Needed: the piece that lets a small range sensor nod on a teaching robot, 20,000 a year. It hangs between two fixed arms whose inner faces are 38 mm apart; an M3 hand screw comes through each arm along the tilt axis and must clamp the piece at any angle. From the middle of that axis, the back of the sensor's circuit board lies 8.9 mm ahead. The board has two 3.2 mm holes 15 mm apart, 0.7 mm below the axis, and a socket 12 mm wide stands out of its back from 3.3 mm above the axis upwards. The head weighs only about 10 g, but children lift the whole robot by it, with 3.5 N.

I need threads on the tilt axis and a face for the board, at right angles to each other. One blank of 1.5 mm aluminium 5052-H32 gives both: a base with an ear bent up at each side and a flange bent up in front.

The ears are 35 mm apart outside. That leaves 1.5 mm a side for the collar of an M3 clinch nut pressed into the ear, so each screw pulls its collar straight against the arm. The hole for it is 4.25 mm, +0.08 and nothing under, because the nut's 4.2 mm shank must drop in before it is pressed; a 4.15 mm hole would be 0.05 mm too small for it. The ears are only 7.2 mm wide, which leaves just under 1.5 mm of metal round that hole; the nuts' hold against turning has to be tested.

The flange rises from a 14 mm neck into two round lugs behind the board's holes. They end 2.6 mm above the axis, under the socket. The base also has a hole and two slots.

A progressive die makes the blank and bends. The ear and lug holes lie within 1.5 mm of the bends and would distort, so they are drilled afterwards.

The model, in CadQuery:

```python
"""Tilt bracket."""

from math import asin, cos, degrees, hypot, radians, sin
import cadquery as cq

SIDES = (1, -1)  # left, right
M3_CLEAR = 3.2
SHEET, BEND_R = 1.5, 1.5
BEND = SHEET + BEND_R
FRAME_W = 41
CLINCH_H = 1.5
CLINCH_HOLE = 4.25  # +0.08/0: the nut's 4.2 mm shank drops in before it is pressed
BRACKET_W = FRAME_W - 2 * (SHEET + CLINCH_H)
BRACKET_DROP, BRACKET_FRONT, BRACKET_EAR, BRACKET_SLOT = 6.5, -8.9, 3.6, (8, 8)  # slot: middle, length
BRACKET_SLOT_Y, NECK_W, LUG_R, LUG_Z = -1.2, 14, 3.3, -0.7
SENSOR_SCREW_X = 7.5


def polar(radius, angle, centre=(0, 0)):
    return (centre[0] + radius * cos(radians(angle)), centre[1] + radius * sin(radians(angle)))


def channel(width, height, length):
    """A sheet bent up at both ends, with its underside on -BRACKET_DROP, reaching length to both sides."""
    x = width / 2
    return (
        cq.Workplane("XZ", origin=(0, 0, -BRACKET_DROP))
        .moveTo(x, height)
        .lineTo(x, BEND)
        .tangentArcPoint((-BEND, -BEND))
        .lineTo(BEND - x, 0)
        .tangentArcPoint((-BEND, BEND))
        .lineTo(-x, height)
        .lineTo(SHEET - x, height)
        .lineTo(SHEET - x, BEND)
        .tangentArcPoint((BEND_R, -BEND_R))
        .lineTo(x - BEND, SHEET)
        .tangentArcPoint((BEND_R, BEND_R))
        .lineTo(x - SHEET, height)
        .close()
        .extrude(length, both=True)
    )


def bracket_flange():
    """The flange, whose two lugs spread from a neck, above its bend."""
    screws = [(s * SENSOR_SCREW_X, LUG_Z) for s in SIDES]
    below = cq.Workplane(origin=(0, BRACKET_FRONT, low - BEND)).box(
        BRACKET_W, 4 * SHEET, BEND, centered=(True, True, False)
    )
    return (
        cq.Workplane("XZ", origin=(0, BRACKET_FRONT, 0))
        .pushPoints(screws)
        .circle(LUG_R)
        .extrude(-SHEET)
        .moveTo(0, (low + LUG_Z) / 2)
        .rect(NECK_W, LUG_Z - low)
        .extrude(-SHEET)
        .cut(below)
        .cut(
            cq.Workplane("XZ", origin=(0, BRACKET_FRONT, 0))
            .pushPoints(screws)
            .circle(M3_CLEAR / 2)
            .extrude(-SHEET)
        )
    )


front, low = BRACKET_FRONT + BEND, BEND - BRACKET_DROP
reach = hypot(front, low)
touch = polar(BRACKET_EAR, degrees(asin(-low / reach) + asin(BRACKET_EAR / reach)) + 90)

# ears and floor
bracket = (
    cq.Workplane("YZ")
    .moveTo(BRACKET_EAR, 0)
    .threePointArc((0, BRACKET_EAR), touch)
    .lineTo(front, low)
    .lineTo(front, -BRACKET_DROP)
    .lineTo(BRACKET_EAR, -BRACKET_DROP)
    .close()
    .moveTo(0, 0)
    .circle(CLINCH_HOLE / 2)
    .extrude(BRACKET_W, both=True)
    .intersect(channel(BRACKET_W, BRACKET_W, BRACKET_W))
)

# bend of the flange
bend = (
    cq.Workplane("YZ")
    .moveTo(front, low - BEND)
    .threePointArc(polar(BEND, 225, (front, low)), (front - BEND, low))
    .lineTo(front - BEND_R, low)
    .threePointArc(polar(BEND_R, 225, (front, low)), (front, low - BEND_R))
    .close()
    .extrude(NECK_W / 2, both=True)
)

slots = (
    cq.Workplane("XY", origin=(0, BRACKET_SLOT_Y, -BRACKET_DROP))
    .circle(M3_CLEAR / 2)
    .extrude(SHEET)
    .rarray(2 * BRACKET_SLOT[0], 1, 2, 1)
    .slot2D(BRACKET_SLOT[1], M3_CLEAR)
    .extrude(SHEET)
)

result = bracket.union(bend).union(bracket_flange()).cut(slots)
```
